- Holds a small servo motor in a window in the side of a robot's forearm, and lets its belt be tensioned.
- Datum: the motor's axis; x points along the belt, to the wrist.
- Motor: 40 mm square, 0.65 kg, pilot 30 mm, M3 screws on a 46 mm circle at 45°. It hangs inwards through the window.
- Window: 42 mm wide, its front edge at x 23.
- Threads in the forearm: M4 at (−12.5, ±27) and (28, 0).
- Posts of the outer cover, 7 mm thick, stand on the same face: at (2, ±24.5) beside one motor and at (−27, ±24.5) beside the other. The same part must suit both.
- Belt pull about 60 N at peak; 3 mm of adjustment.
- Dry and covered. 400 needed a year.

The plate bridges the window and slides on it. Three slots, 4.5 mm wide with 3 mm of travel along x, let the M4 screws clamp it anywhere in the belt's range.

The cover posts settle the outline. The body is 41 mm wide, so it passes between the posts at x 2. Two ears reach out to ±32.5 for the rear screws, but only from x −21 to −5.5. Even at the ends of the slide they clear the front posts by 2.5 mm and the rear ones by 1 mm, so one shape serves both motors.

The motor's screws come through its flange from behind, so the plate itself has the threads. In 3 mm of S235 an M3 thread has six turns, ample for 60 N; in aluminium it would wear with each motor change. The centre hole is 30.3 mm for the pilot. Laser cutting makes outline and slots in one go, then the plate is tapped and zinc plated.

The model, in OpenSCAD:

```openscad
// Motor plate.

$fn = 96;
eps = 0.01;

WRIST_MOTOR_PILOT = 30;
WRIST_MOTOR_PCD = 46;
WRIST_MOTOR_SCREW = 3;
COVER_T = 3;
CLEARANCE_M4 = 4.5;
PLATE_SCREWS = [[-12.5, -27], [-12.5, 27], [28, 0]];  // from the motor's axis
CORNER_R = 3;

module outline() {
    side = [[35, 20.5], [-5.5, 20.5], [-5.5, 32.5], [-21, 32.5]];
    other_side = [for (i = [len(side) - 1 : -1 : 0]) [side[i].x, -side[i].y]];
    offset(r = CORNER_R)
        offset(r = -2 * CORNER_R)
            offset(delta = CORNER_R)
                polygon(concat(side, other_side));
}

module slot(length, d) {
    hull()
        for (x = [-length / 2, length / 2])
            translate([x, 0])
                circle(d = d);
}

module motor_ring() {
    for (angle = [45 : 90 : 315])
        rotate(angle)
            translate([WRIST_MOTOR_PCD / 2, 0])
                children();
}

module plate() {
    difference() {
        linear_extrude(COVER_T)
            outline();
        translate([0, 0, -eps])
            linear_extrude(COVER_T + 2 * eps) {
                circle(r = WRIST_MOTOR_PILOT / 2 + 0.15);
                for (p = PLATE_SCREWS)
                    translate(p)
                        slot(3, CLEARANCE_M4);
                motor_ring()
                    circle(d = WRIST_MOTOR_SCREW);
            }
    }
}

plate();
```
